The front caster of a robotic mower swivels on this pin, and drops 5 mm along it when the nose is lifted, so that a sensor notices. Heights are from the underside of the lower bearing, with the mower standing.
- Two ball bearings, 8 mm bore, at 0 to 5 and 15 to 20 mm. The pin slides in them.
- The caster's nylon fork has a 7.84 mm hole from -13 to -1.7 mm. Fork and pin must stay together.
- An E-clip for a 7 mm groove stops the drop on the upper bearing.
- A magnet, 4 mm across and 3 mm high, ends at 29 mm, flush with the pin.
- The roller's axle is at -65 mm, 20 mm behind the pin. It takes 55 N upward and 55 N rearward together.
- Nothing below -17 mm, where the roller turns.
- Wet grass and grit, no upkeep. Yearly need: 20,000.

Bending sets the strength. At the middle of the lower bearing, 2.5 mm up, the two forces make 55 × (67.5 + 20) = 4.8 N m. A 7.92 mm pin sees 99 MPa, which 304 stainless carries, and it won't rust in the bearings.

The same diameter serves both fits. It has 0.08 mm of play in the 8 mm bearings, so it slides, and is 0.08 mm over the fork's hole, so it presses in. A head 11.8 mm across and 2 mm thick sits under the fork and carries it when the mower is lifted. It ends at -15 mm, clear of the roller.

The clip's groove starts at 25 mm, 5 mm above the upper bearing, which is the drop. Above it a pocket 4.1 mm wide and 3 mm deep takes the magnet. With a head, a straight shank and a shallow pocket, the pin suits cold heading, which wastes almost no steel. Heading can't form the clip's groove, so that is turned afterwards.

The model, in FreeCAD:

```python
"""Caster stem. Here z is counted from the ground: the underside of the lower bearing, the brief's zero, is at z = 113."""

import FreeCAD as App
import Part
from FreeCAD import Vector

FORK_Z = 104
MOUNT_FLOOR = 113
CASTER_DROP = 5
STEM_BEARINGS, STEM_TOP = (MOUNT_FLOOR, MOUNT_FLOOR + 15), 142


def turned(profile, at=(0, 0)):
    """A profile of (radius, z) revolved about the upright through at."""
    points = [Vector(at[0] + r, at[1], z) for r, z in profile]
    face = Part.Face(Part.makePolygon(points + points[:1]))
    return face.revolve(Vector(at[0], at[1], 0), Vector(0, 0, 1), 360)


STEM_FOOT, STEM_R = FORK_Z - 4, 3.96
STEM_CLIP = STEM_BEARINGS[1] + 5 + CASTER_DROP
STEM = [(0, STEM_FOOT - 2), (5.9, STEM_FOOT - 2), (5.9, STEM_FOOT), (STEM_R, STEM_FOOT), (STEM_R, STEM_CLIP), (3.5, STEM_CLIP), (3.5, STEM_CLIP + 0.95), (STEM_R, STEM_CLIP + 0.95),
        (STEM_R, STEM_TOP - 0.4), (STEM_R - 0.4, STEM_TOP), (2.05, STEM_TOP), (2.05, STEM_TOP - 3), (0, STEM_TOP - 3)]

result = turned(STEM)
Part.show(result)
```
